Behind the motor in a robot joint, something must hold the rotor's rear bearing and the brake. Datum: the end of the motor's sleeve, z = 0, pointing away from the motor.

The sleeve is 100 mm in bore and 114 outside, with M3 threads on a 107 circle: at 60, 180 and 300° for spacers under a circuit board, and at 80, 130, 168, 255 and 280° for this part. Windings reach z = −3. The bearing is 47 x 7 mm, from z = −2.5; a wave spring, 2 mm high when fitted, loads it with 300 N. The shaft is 35 mm thick.

The brake, 84 mm across, sits at z = 8.5 on three M3 screws on a 77.5 circle, at 0, 120 and 240°, and holds 5 N m. Motor leads come up at 0°, just outside it. At 220°, radius 49, stands a 12 x 40 mm bar that brings 5 W of heat, on two M3 screws 12 mm apart and 47 out. Make 800 a year.

Bearing and brake must share the motor's axis, so one turned disc of 6061-T6 carries both. The aluminium also leads the bar's 5 W into the sleeve.

A spigot 99.99 mm across and 2.5 long centres it in the sleeve, and ends 0.5 mm short of the windings. The rim, 4 mm thick, takes the screws and the spacers. The middle rises to z = 8.5 for the brake, which gives its three threads 11 mm of depth.

The bearing slides in a 47.01 mm pocket, so the spring can push it. Behind the spring a 2 mm web remains, with a 40 mm hole that clears the shaft.

One side is milled flat at 42.5 mm from the axis. That opens a gap up to 7.5 mm wide inside the sleeve's bore, where the motor's leads pass the brake.

CAD program (CadQuery, mm):

```python
"""Bearing plate 32. The end of the motor's sleeve, z = 0 in the brief, lies at z = 25.5 here; +z points away from the motor in both."""

import math
import cadquery as cq

CLEARANCE = {2.5: 2.9, 3: 3.4, 4: 4.5, 5: 5.5, 6: 6.6, 8: 9, 10: 11}
BEARING_SLIDE = 0.005
REGISTER = 0.005
LEAD = 0.5
BEARING_WIDTH = 7
SPRING_HEIGHT = 2
PLATE_THICK, PLATE_RIM, PLATE_SPIGOT = 11, 4, 2.5
POST_ANGLES, BRAKE_ANGLES = (60, 180, 300), (0, 120, 240)
PLATE_SCREW_ANGLES = (80, 130, 168, 255, 280)
BRIDGE_AT, BRIDGE_ANGLE, BRIDGE_SCREWS = 49, 220, (-2, 6)

shaft_r, bearing_r, stator_r, brake_r = 17.5, 23.5, 50, 42
post_r, sleeve_r = stator_r + 3.5, stator_r + 7
plate_flat = brake_r + 0.5
plate_z = 23
sleeve_top = plate_z + PLATE_SPIGOT
rim_top = sleeve_top + PLATE_RIM
brake_z = plate_z + PLATE_THICK
rim_chamfer = 0.3


def polar(r, angle):
    return r * math.cos(math.radians(angle)), r * math.sin(math.radians(angle))


seat, pocket = bearing_r + BEARING_SLIDE, plate_z + BEARING_WIDTH + SPRING_HEIGHT
spigot_r, lip_r = stator_r - REGISTER, shaft_r + 2.5

plate = (
    cq.Workplane("XZ")
    .polyline([
        (seat, plate_z + LEAD), (seat + LEAD, plate_z),
        (spigot_r - LEAD, plate_z), (spigot_r, plate_z + LEAD),
        (spigot_r, sleeve_top),
        (sleeve_r - rim_chamfer, sleeve_top), (sleeve_r, sleeve_top + rim_chamfer),
        (sleeve_r, rim_top - rim_chamfer), (sleeve_r - rim_chamfer, rim_top),
        (brake_r, rim_top),
        (brake_r, brake_z - LEAD), (brake_r - LEAD, brake_z),
        (lip_r, brake_z), (lip_r, pocket), (seat, pocket),
    ])
    .close()
    .revolve(360, (0, 0, 0), (0, 1, 0))
)

# the motor's leads pass this flat
plate = plate.cut(
    cq.Workplane("YZ").workplane(offset=plate_flat).rect(4 * sleeve_r, 4 * sleeve_r).extrude(sleeve_r)
)

result = (
    plate.copyWorkplane(cq.Workplane("XY", origin=(0, 0, brake_z)))
    .pushPoints([polar(post_r, a) for a in POST_ANGLES + PLATE_SCREW_ANGLES])
    .hole(CLEARANCE[3])
    .copyWorkplane(cq.Workplane("XY", origin=(0, 0, brake_z)))
    .pushPoints([polar(brake_r - 3.25, a) for a in BRAKE_ANGLES])
    .hole(3)
    .copyWorkplane(cq.Workplane("XY", origin=(0, 0, brake_z)).transformed(rotate=(0, 0, BRIDGE_ANGLE)))
    .pushPoints([(BRIDGE_AT + BRIDGE_SCREWS[0], side * BRIDGE_SCREWS[1]) for side in (1, -1)])
    .hole(3)
)
```
